- Datum: the motor axis, and z = 127, where this piece meets the housing; z to the rear, y up.
- Job: closes the rear of a servo motor and carries rear bearing, encoder and both connectors.
- Housing: 124 mm register, 6.5 deep; M5 threads at x ±58.5, y ±31.
- Bearing 20 x 47 x 14 from z = 130, free to slide, with a 2 mm spring behind; 570 N radial.
- Sleeved winding links reach z = 145.6, between radius 44 and 58. The windings' end insulator, radius 58.6, reaches z = 133.
- Encoder: seat at z = 150, pilot 36 mm, three M3 on a 60 mm circle. A 14 mm hub turns on the shaft from z = 152.
- Cover at z = 168, spigot 101 mm, six screws.
- Connectors on top at z = 145.5: power at x 26, y 87; encoder at x -14, y 82.5. Each 34 mm square, four M3 at 26 mm. Keep their leads apart.
- A 6 mm hex driver passes at x ±51.3, y 51.3.
- Earth screw M4. Coolant spray. 12,000 a year.

Two rooms back to back settle the shape. The winding room opens to the front and the encoder's well to the rear, with a 3.5 mm wall between them behind the bearing. The winding room also reaches back round the well, which keeps the casting's walls thin.

The wall steps back 1 mm behind the winding links. From radius 43 outward its front face stands at z = 147, which leaves them 1.4 mm; the wall there is 2.5 mm thick. A flat face at z = 146 would leave them only 0.4 mm; a link laced a little high would be pressed against earthed metal, and its sleeve could chafe through.

I die-cast it in A380. The pedestals point upward, across the die's opening, so a top slide forms them. Seats, joint faces, threads and screw holes are machined.

The power leads drop straight into the winding room. The encoder's lead takes a cored hole into the well, which narrows from 7.8 mm at the pedestal to 6.8 mm at the well. The bearing seat is 47.02 mm, so the outer ring can slide. The shaft hole is 16 mm, so the bracket comes off over the 14 mm hub.

A 5 mm shoulder stands on each side of the pedestals, near the front edge. Each has a hole of nearly 8 mm, and a 6 mm hex driver measures 6.9 mm over its corners. The earth screw has its own boss inside.

The model, in build123d:

```python
"""Rear bracket."""

import math
from build123d import *

FRAME = 130
MOUNT_PCD = 145
HOUSING_END, BRACKET_END, COVER_END = 127, 168, 182
STOCK = 0.5
LEAD = 0.5
FLOAT = 0.07
DRAFT, CORE_DRAFT = 1.5, 2
PITCH = {3: 0.5, 4: 0.7, 5: 0.8, 6: 1.0}
CLEAR = {3: 3.4, 4: 4.5, 5: 5.5}
BARREL_R, PAD_W, PAD_CROWN = 64.5, 45, 220
LUG_X, LUG_Y, LUG_R = 58.5, 31, 5.2
TIE_SCREWS = [(sx * LUG_X, sy * LUG_Y) for sx, sy in ((1, 1), (-1, 1), (-1, -1), (1, -1))]
REGISTER_D, SPIGOT_L, SPIGOT_BORE_R = 124, 6, 59.5
GROOVE_W = 2.15
GROOVE_DEPTH = 1.17
REAR_BEARING, REAR_BEARING_Z = (20, 47, 14), 130
SEAT_PLAY = 0.02
RING_R = 67.3
TOP = 73
BOTTOM = 67
PLATE_Z, LUG_SEAT_Z = 162, 166
EAR_R, EAR_X = 6.5, 34
SHOULDERS = [[(40, 31), (63, 31), (65, 42), (65, 58.5), (55, 61.5), (50.5, 79), (46, 83.5), (40, 83.5)], [(-40, 31), (-33, 52), (-47, 63), (-57.5, 57.5), (-63, 40), (-63, 31)]]
SHOULDER_Z, SHOULDER_T, DRIVER_HOLE_D = 129.5, 5, 8  # the shoulders stand at the bracket's front, and a straight driver reaches the upper mounting screws through them
DARK_SCREWS = [(-EAR_X, 66), (EAR_X, 66), (-EAR_X, -58.5)]
BRIGHT_SCREWS = [(-36, 51), (EAR_X, -58.5)]
SMALL_SCREW = (41.5, 43)
COVER_TAPS = [(5, 8.8, DARK_SCREWS), (4, 8.8, BRIGHT_SCREWS), (3, 6.5, [SMALL_SCREW])]  # thread, depth, places
WALL_Z, FLOOR_Z, WELL_D, WELL_SEAT_L, REAR_HUB_R, NECK_HOLE_D = 146, 149.5, 101, 6.5, 27.5, 16  # the bracket comes off over the encoder's hub
LINK_R, LINK_RELIEF = 43, 1  # from this radius outward the wall stands back so far, clear of the winding links
EARTH_AT = (18.5, 32)
EARTH_Z = 137.5
EARTH_TAP = 7.8
PEDESTAL_W, PEDESTAL_Z, PEDESTAL_BORE = 34, 145.5, 28
POWER_X, POWER_TOP, SIGNAL_X, SIGNAL_TOP = 26, 87, -14, 82.5
SOCKET_PITCH = 26
SOCKET_CORNER = 4
SOCKET_TAP = 6.5
WIRE_HOLE_D, WIRE_HOLE_Z, LUG_LEAD = 8, 154.5, 17
BRACKET_POCKETS = [(0, 65.5, 52, 8, 163), (6, 65.3, 12, 7, 157), (SIGNAL_X, 59, 10, 9, 163), (-26, 65.3, 5.5, 7, 158), (-29, 57.5, 6, 6, 157), (34, 56, 10, 6, 157), (20, 63.5, 14, 5.5, 158)]
CARRIER_Z = 150
CARRIER_PILOT_D = 36
CARRIER_PILOT_H = 2.5
CARRIER_PCD = 60
CARRIER_TAP = 7


def polar(radius, angle):
    return radius * math.cos(math.radians(angle)), radius * math.sin(math.radians(angle))


def circle_of(pcd, count, start=0):
    return [polar(pcd / 2, start + 360 * k / count) for k in range(count)]


MOUNT_HOLES = circle_of(MOUNT_PCD, 4, 45)
CARRIER_SCREWS = circle_of(CARRIER_PCD, 3)
SOCKET_SCREWS = [(sx * SOCKET_PITCH / 2, sy * SOCKET_PITCH / 2) for sx, sy in ((1, 1), (-1, 1), (-1, -1), (1, -1))]


def station(z):
    return Plane.XY.offset(z)


def pedestal_top(x, top):
    """The face that a connector stands on; its y points to the front of the motor."""
    return Plane((x, top, PEDESTAL_Z), x_dir=(1, 0, 0), z_dir=(0, 1, 0))


def half_section(*points):
    """A closed outline of (radius, z) to revolve."""
    with BuildSketch(Plane.XZ) as section:
        Polygon(*points, align=None)
    return section.sketch


def drafted_forward(sketch, z, length, angle):
    """The outline at z, drawn toward the front of the motor with draft."""
    with BuildPart() as prism:
        extrude(station(-z) * sketch, amount=length, taper=angle)
        mirror(about=Plane.XY, mode=Mode.REPLACE)
    return prism.part


def inside_corners(sketch):
    """The re-entrant corners of an outline."""
    face, corners = sketch.faces()[0], []
    edges = face.outer_wire().order_edges()
    for before, after in zip([edges[-1], *edges], edges):
        bend = after % 0 - before % 1
        if bend.length > 0.05 and not face.is_inside(after @ 0 + bend.normalized() * 0.05):
            corners.append(sketch.vertices().sort_by_distance(after @ 0)[0])
    return corners


def sector(radius, start, end):
    with BuildSketch() as wedge:
        Polygon((0, 0), polar(2 * radius, start), polar(2 * radius, end), align=None)
        Circle(radius, mode=Mode.INTERSECT)
    return wedge.sketch


def drill_depth(size, depth):
    return depth + 2.5 * PITCH[size]


def tapped_hole(size, depth):
    """A blind tapped hole, from z = 0 down."""
    core, floor = (size - PITCH[size]) / 2, drill_depth(size, depth)
    with BuildPart() as hole:
        revolve(half_section((0, 1), (size / 2, 1), (size / 2, -depth), (core, -depth), (core, -floor), (0, -floor - core * math.tan(math.radians(20)))))
    return hole.part


def spigot_profile(bore_d, root, way):
    """A spigot with its O-ring groove as (radius, z), from the tip to the shoulder at root; it points along way."""
    r, tip, middle = (bore_d - FLOAT) / 2, root + way * SPIGOT_L, root + way * SPIGOT_L / 2
    near, far = middle + way * GROOVE_W / 2, middle - way * GROOVE_W / 2
    return [(r - LEAD, tip), (r, tip - way * LEAD), (r, near), (r - GROOVE_DEPTH, near), (r - GROOVE_DEPTH, far), (r, far), (r, root)]


def spigot_cut(bore_d, root, way):
    """What turning takes off round a spigot and from the joint face."""
    profile = spigot_profile(bore_d, root, way)
    beyond = root + way * (SPIGOT_L + 0.1)
    return half_section((profile[0][0], beyond), *profile, (FRAME, root), (FRAME, beyond))


def crowned_square(side, top, bottom):
    """Four flat arcs that reach so far from the axis."""
    with BuildSketch() as square:
        with Locations((side - PAD_CROWN, 0)):
            Circle(PAD_CROWN)
        for centre in ((PAD_CROWN - side, 0), (0, top - PAD_CROWN), (0, PAD_CROWN - bottom)):
            with Locations(centre):
                Circle(PAD_CROWN, mode=Mode.INTERSECT)
    return square.sketch


def barrel_outline(grow=0.0):
    """The section of housing and bracket; its corners are relieved for the mounting screws."""
    reach = BARREL_R + grow
    with BuildSketch() as outline:
        Rectangle(2 * FRAME, 2 * LUG_Y)
        add(crowned_square(reach, 2 * reach, 2 * reach), mode=Mode.INTERSECT)
        Circle(reach - 0.1)
        Rectangle(PAD_W + 2 * grow, 2 * reach)
        with Locations(*TIE_SCREWS):
            Circle(LUG_R + grow)
        fillet([v for v in outline.vertices() if abs(v.Y) > PAD_W / 2], 1.2)
    return outline.sketch


REAR_SEAT_R = (REAR_BEARING[1] + SEAT_PLAY) / 2
BRACKET_BEARING_SEAT = [(REAR_SEAT_R + LEAD, REAR_BEARING_Z), (REAR_SEAT_R, REAR_BEARING_Z + LEAD), (REAR_SEAT_R, WALL_Z), (NECK_HOLE_D / 2, WALL_Z)]
BRACKET_WELL = [(WELL_D / 2 + LEAD, BRACKET_END), (WELL_D / 2, BRACKET_END - 2 * LEAD), (WELL_D / 2, BRACKET_END - WELL_SEAT_L)]
BRACKET_CARRIER_SEAT = [(CARRIER_PILOT_D / 2 - LEAD, CARRIER_Z + CARRIER_PILOT_H), (CARRIER_PILOT_D / 2, CARRIER_Z + CARRIER_PILOT_H - LEAD), (CARRIER_PILOT_D / 2, CARRIER_Z), (CARRIER_PCD / 2 + 6, CARRIER_Z)]
PEDESTALS = [(POWER_X, POWER_TOP), (SIGNAL_X, SIGNAL_TOP)]


def rear_outline():
    """The ring, pads and screw ears of the bracket's rear face."""
    with BuildSketch() as outline:
        Circle(RING_R)
        Rectangle(PAD_W, FRAME * 0.6, align=(Align.CENTER, Align.MAX))
        add(crowned_square(FRAME / 2, 2 * TOP, BOTTOM), mode=Mode.INTERSECT)
        add(ear_outline())
        fillet(inside_corners(outline), 0.8)
    return outline.sketch


def ear_outline():
    with BuildSketch() as ears:
        for x, y in DARK_SCREWS[::2]:
            with Locations((0, y)):
                SlotCenterToCenter(2 * EAR_X, 2 * EAR_R)
            with Locations((0, y - math.copysign(EAR_R, y))):
                Rectangle(2 * (EAR_X + EAR_R), 2 * EAR_R)
        with Locations(BRIGHT_SCREWS[0]):
            Circle(EAR_R + 1.3)
    return ears.sketch


def shoulder_back():
    """The shoulders' rear face, which leans forward for the slide's draft."""
    return Plane((0, LUG_Y, SHOULDER_Z + SHOULDER_T), x_dir=(1, 0, 0), z_dir=(0, *polar(1, 90 - DRAFT)))


def shoulders():
    """A web on each side of the pedestals, with the driver's way to a mounting screw."""
    with BuildPart() as webs:
        with BuildSketch(mode=Mode.PRIVATE) as outline:
            for corners in SHOULDERS:
                Polygon(*corners, align=None)
            fillet(outline.vertices().filter_by(lambda v: v.Y > LUG_Y), 4)
        add(drafted_forward(outline.sketch, SHOULDER_Z + SHOULDER_T, SHOULDER_T, 3))
        split(bisect_by=shoulder_back(), keep=Keep.BOTTOM)
        with BuildSketch(station(SHOULDER_Z)):
            with Locations(*MOUNT_HOLES[:2]):
                Circle(DRIVER_HOLE_D / 2 + 0.15)
        extrude(amount=SHOULDER_T, taper=CORE_DRAFT, mode=Mode.SUBTRACT)
    return webs.part


def bracket_outside():
    face, back = HOUSING_END - STOCK, BRACKET_END + STOCK
    with BuildPart() as outside:
        loft([station(face) * barrel_outline(-0.25), station(PLATE_Z) * barrel_outline(0.25)], ruled=True)
        revolve(half_section((0, HOUSING_END - SPIGOT_L), (REGISTER_D / 2 + 0.4, HOUSING_END - SPIGOT_L), (REGISTER_D / 2 + 0.6, HOUSING_END), (0, HOUSING_END)))
        add(shoulders())
        # Rear plate
        with BuildSketch(mode=Mode.PRIVATE) as plate:
            Rectangle(2 * FRAME, 2 * LUG_Y)
            add(crowned_square(FRAME / 2, 2 * TOP, BOTTOM), mode=Mode.INTERSECT)
            add(rear_outline())
            # Its upper corners reach out to the driver's way
            with PolarLocations(0, 2, 0, 180):
                add(sector((MOUNT_PCD - DRIVER_HOLE_D) / 2, 30, 60))
            with Locations(*TIE_SCREWS):
                Circle(LUG_R + 0.5)
            fillet(inside_corners(plate), 1.2)
        add(drafted_forward(plate.sketch, LUG_SEAT_Z, LUG_SEAT_Z - PLATE_Z, CORE_DRAFT))
        with BuildSketch(station(LUG_SEAT_Z)):
            add(rear_outline())
            with Locations(*TIE_SCREWS):
                Circle(LUG_R + 1, mode=Mode.SUBTRACT)
        extrude(amount=back - LUG_SEAT_Z, taper=6)
        # Bosses for the cover's screws
        with BuildSketch(station(PLATE_Z)):
            with Locations(DARK_SCREWS[2], *BRIGHT_SCREWS):
                Circle(5)
            with Locations((DARK_SCREWS[0][0] + 2, DARK_SCREWS[0][1] - 6)):
                RectangleRounded(14, 22, 5)
        extrude(amount=-8, taper=3)
        # Pedestals, and the bridge that ties them to the plate
        for (x, top), corner in zip(PEDESTALS, (SOCKET_CORNER, SOCKET_CORNER + 2)):
            with BuildSketch(pedestal_top(x, top + STOCK)):
                RectangleRounded(PEDESTAL_W, PEDESTAL_W, corner)
            extrude(amount=40 - top, taper=-1.2)
        with BuildSketch(pedestal_top((POWER_X + SIGNAL_X) / 2, TOP - 1.5)):
            with Locations((0, PEDESTAL_Z - PLATE_Z + 2)):
                Rectangle(POWER_X - SIGNAL_X + PEDESTAL_W - 1, 8)
        extrude(amount=45 - TOP, taper=-1.2)
    return outside.part


def lug_leads(z, way):
    """Cored leads for the long holes through the lugs."""
    with BuildPart() as leads:
        with BuildSketch(station(z)):
            with Locations(*TIE_SCREWS):
                Circle(CLEAR[5] / 2 - 0.15)
        extrude(amount=way * LUG_LEAD, taper=CORE_DRAFT)
    return leads.part


def winding_room():
    """The hollow at the front, which reaches back round the encoder's well."""
    front, hub_end = HOUSING_END - SPIGOT_L, REAR_BEARING_Z - STOCK
    with BuildPart() as room:
        revolve(half_section((0, front), (SPIGOT_BORE_R, front), (SPIGOT_BORE_R - 1.1, PLATE_Z), (SPIGOT_BORE_R - 2.1, PLATE_Z + 1), (WELL_D / 2 + 4.4, PLATE_Z + 1), (WELL_D / 2 + 3.4, PLATE_Z),
                             (WELL_D / 2 + 2.8, WALL_Z + LINK_RELIEF + 1.5), (WELL_D / 2 + 1.3, WALL_Z + LINK_RELIEF), (LINK_R, WALL_Z + LINK_RELIEF), (LINK_R - 0.5, WALL_Z), (REAR_HUB_R + 2, WALL_Z), (REAR_HUB_R + 0.6, WALL_Z - 1.5), (REAR_HUB_R, hub_end),
                             (REAR_SEAT_R - 0.25, hub_end), (REAR_SEAT_R - 0.8, WALL_Z - STOCK), (0, WALL_Z - STOCK)))
        with BuildSketch(station(WALL_Z + 1)):
            with Locations(*CARRIER_SCREWS):
                Circle(3.7)
            with Locations(EARTH_AT):
                Circle(4.8)
        extrude(amount=EARTH_Z - WALL_Z - 1, taper=3, mode=Mode.SUBTRACT)
        # Bosses for two of the cover's screws, and the tower that takes the encoder's lead past the windings
        with BuildSketch(station(PLATE_Z + 1)):
            for x, y in (SMALL_SCREW, BRIGHT_SCREWS[0]):
                with PolarLocations(WELL_D / 2 + 6, 1, math.degrees(math.atan2(y, x))):
                    Rectangle(12, 8)
        extrude(amount=-9, taper=3, mode=Mode.SUBTRACT)
        with BuildSketch(station(PLATE_Z + 1)):
            with Locations((SIGNAL_X, WELL_D / 2 + 3)):
                Rectangle(WIRE_HOLE_D + 7, 16)
        extrude(amount=WALL_Z + 1.5 - PLATE_Z - 1, taper=CORE_DRAFT, mode=Mode.SUBTRACT)
        add(lug_leads(HOUSING_END - STOCK, 1))
    return room.part


def encoder_room():
    """The well at the rear, and the pockets that core out the metal behind the pedestals."""
    back, pilot = BRACKET_END + STOCK, CARRIER_PILOT_D / 2
    with BuildPart() as room:
        revolve(half_section((0, back), (WELL_D / 2 - 0.3, back), (WELL_D / 2 - 0.9, FLOOR_Z + 1), (WELL_D / 2 - 1.9, FLOOR_Z), (CARRIER_PCD / 2 + 5, FLOOR_Z), (CARRIER_PCD / 2 + 4, CARRIER_Z + STOCK),
                             (pilot + 0.7, CARRIER_Z + STOCK), (pilot + 0.4, CARRIER_Z + CARRIER_PILOT_H), (pilot - 3, CARRIER_Z + CARRIER_PILOT_H), (pilot - 3.5, FLOOR_Z), (0, FLOOR_Z)))
        add(lug_leads(LUG_SEAT_Z, -1))
        for size, _, places in COVER_TAPS[:2]:
            with BuildSketch(station(back)):
                with Locations(*places):
                    Circle((size - PITCH[size]) / 2 - 0.1)
            extrude(amount=-1.8 * size, taper=CORE_DRAFT)
        for x, y, width, height, floor in BRACKET_POCKETS:
            with BuildSketch(station(back)):
                with Locations((x, y)):
                    RectangleRounded(width, height, 2.5)
            extrude(amount=floor - back, taper=3)
    return room.part


def lead_ways():
    """The pedestals' hollows: the power leads drop into the winding room, the encoder's lead into the well."""
    with BuildPart() as ways:
        with BuildSketch(pedestal_top(SIGNAL_X, SIGNAL_TOP + STOCK)):
            Circle(PEDESTAL_BORE / 2)
        extrude(amount=-30, taper=CORE_DRAFT)
        Cylinder(SPIGOT_BORE_R + 3.5, 2 * COVER_END, mode=Mode.SUBTRACT)
        with BuildSketch(pedestal_top(POWER_X, POWER_TOP + STOCK)):
            Circle(PEDESTAL_BORE / 2 + 0.3)
        extrude(amount=-48, taper=CORE_DRAFT)
        # A ledge leaves metal round the end of the cover's screw
        with BuildSketch(pedestal_top(POWER_X, TOP - 2)):
            with Locations((0, PEDESTAL_Z - WIRE_HOLE_Z)):
                Rectangle(PEDESTAL_W, PEDESTAL_W, align=(Align.CENTER, Align.MAX))
        extrude(amount=-34, taper=-DRAFT, mode=Mode.SUBTRACT)
        Cylinder(SPIGOT_BORE_R - 3, 2 * COVER_END, mode=Mode.SUBTRACT)
        with BuildSketch(pedestal_top(SIGNAL_X, BARREL_R)):
            with Locations((0, PEDESTAL_Z - WIRE_HOLE_Z)):
                Circle(WIRE_HOLE_D / 2)
        extrude(amount=-20, taper=CORE_DRAFT)
    return ways.part


def bracket_casting():
    with BuildPart() as casting:
        add(bracket_outside())
        for room in (winding_room(), encoder_room(), lead_ways()):
            add(room, mode=Mode.SUBTRACT)
    return casting.part


with BuildPart() as bracket:
    add(bracket_casting())
    revolve(spigot_cut(REGISTER_D, HOUSING_END, -1), mode=Mode.SUBTRACT)
    revolve(half_section((0, HOUSING_END), (REAR_HUB_R + 1, HOUSING_END), (REAR_HUB_R + 1, REAR_BEARING_Z), *BRACKET_BEARING_SEAT, (NECK_HOLE_D / 2, CARRIER_Z), (0, CARRIER_Z)), mode=Mode.SUBTRACT)
    revolve(half_section((0, BRACKET_END + 1), (FRAME, BRACKET_END + 1), (FRAME, BRACKET_END), *BRACKET_WELL, (0, BRACKET_END - WELL_SEAT_L)), mode=Mode.SUBTRACT)
    revolve(half_section(*BRACKET_CARRIER_SEAT, (CARRIER_PCD / 2 + 6, CARRIER_Z + CARRIER_PILOT_H)), mode=Mode.SUBTRACT)
    with Locations(station(LUG_SEAT_Z)):
        with Locations(*TIE_SCREWS):
            Hole(CLEAR[5] / 2)
    for z, size, depth, places in (*((BRACKET_END, *tap) for tap in COVER_TAPS), (CARRIER_Z, 3, CARRIER_TAP, CARRIER_SCREWS)):
        with Locations(*[(x, y, z) for x, y in places]):
            add(tapped_hole(size, depth), mode=Mode.SUBTRACT)
    with Locations(Plane((*EARTH_AT, EARTH_Z), z_dir=(0, 0, -1))):
        add(tapped_hole(4, EARTH_TAP), mode=Mode.SUBTRACT)
    for x, top in PEDESTALS:
        with BuildSketch(pedestal_top(x, top)):
            Rectangle(PEDESTAL_W + 2, PEDESTAL_W + 2)
        extrude(amount=2 * STOCK, mode=Mode.SUBTRACT)
        with Locations(pedestal_top(x, top)):
            with Locations(*SOCKET_SCREWS):
                add(tapped_hole(3, SOCKET_TAP), mode=Mode.SUBTRACT)

result = bracket.part
```
